A little robot for the dashboard has a dark glossy face, and this part is its front pane. Two hearts made of small lit dots have to show through it, and whatever lies behind should stay hidden when the lamps are off.

Take the centre of the pane's back as datum, with Z outward.

- Recess in the head: a squarish oval of 36.9 x 30.3 mm (superellipse, exponent 3.15). Its rim starts to bevel outward at Z 1.1.
- Mouth ring: 9.0 mm outside, centred 5.6 mm below the datum, standing up to Z 2.0 through the pane.
- Back: flat black tape, pierced with the hearts' dots, covers it and holds it in place. At the middle of the pane's top edge, tape and recess leave a half-round pocket of 2 mm radius, 0.65 mm deep behind the pane, for the stub of its gate.

It carries no load beyond a thumb that wipes it. It sits behind a windscreen, where a parked car reaches 85 °C. Quantity: 100,000 a year.

PC stays clear and stiff at 85 °C, where acrylic is close to softening. A smoke tint lets the lit dots through and hides the rest. It is injection moulded in a polished cavity, as the front is all surface. The gate is on the back by the top edge, where a stub of up to 0.5 mm goes into the pocket; anywhere else it would lift the pane off the tape or fill the gap round it.

The outline is 36.6 x 30 mm, which leaves 0.15 mm all round in the recess. The mouth hole is 9.3 mm, with the same gap round the ring.

The back is flat for the tape. The front is crowned at 260 mm radius: 2.0 mm thick in the middle, level with the mouth ring, and about 1.3 to 1.6 mm at the edge. A flat pane would show every ripple in its reflections.

The outer edge is rounded by 0.3 mm. The rounding starts close to the height where the recess's bevel begins, so no sharp edge stands up for a cloth to catch.

The part in build123d (millimetres):

```python
"""Face window."""

import math
from build123d import *

FACE_W = 36.6
FACE_H = 30
FACE_FULLNESS = 3.15
FACE_PLAY = 0.15
WINDOW_T = 2
WINDOW_R = 260
MOUTH_Z = -5.6
MOUTH_RING_D = 9
MOUTH_HOLE_D = MOUTH_RING_D + 2 * FACE_PLAY
CUT, KEEP = Mode.SUBTRACT, Mode.INTERSECT


def oval(width, height, fullness, count=32):
    """A rounded-box outline: fullness 2 is an ellipse, more is squarer."""
    points = []
    for k in range(count):
        c, s = math.cos(2 * math.pi * k / count), math.sin(2 * math.pi * k / count)
        reach = (abs(c) ** fullness + abs(s) ** fullness) ** (-1 / fullness)
        points.append(Vector(width / 2 * reach * c, height / 2 * reach * s))
    return Face(Wire([Edge.make_spline(points, periodic=True, parameters=list(range(count + 1)))]))


def face_oval(inset=0.0):
    return oval(FACE_W - 2 * inset, FACE_H - 2 * inset, FACE_FULLNESS)


with BuildPart() as window:
    with BuildSketch():
        add(face_oval())
        with Locations((0, MOUTH_Z)):
            Circle(MOUTH_HOLE_D / 2, mode=CUT)
    extrude(amount=WINDOW_T + 1)
    with Locations((0, 0, WINDOW_T - WINDOW_R)):
        Sphere(WINDOW_R, rotation=(90, 0, 0), mode=KEEP)
    fillet(window.faces().sort_by(Axis.Z)[-1].outer_wire().edges(), 0.3)

result = window.part
```
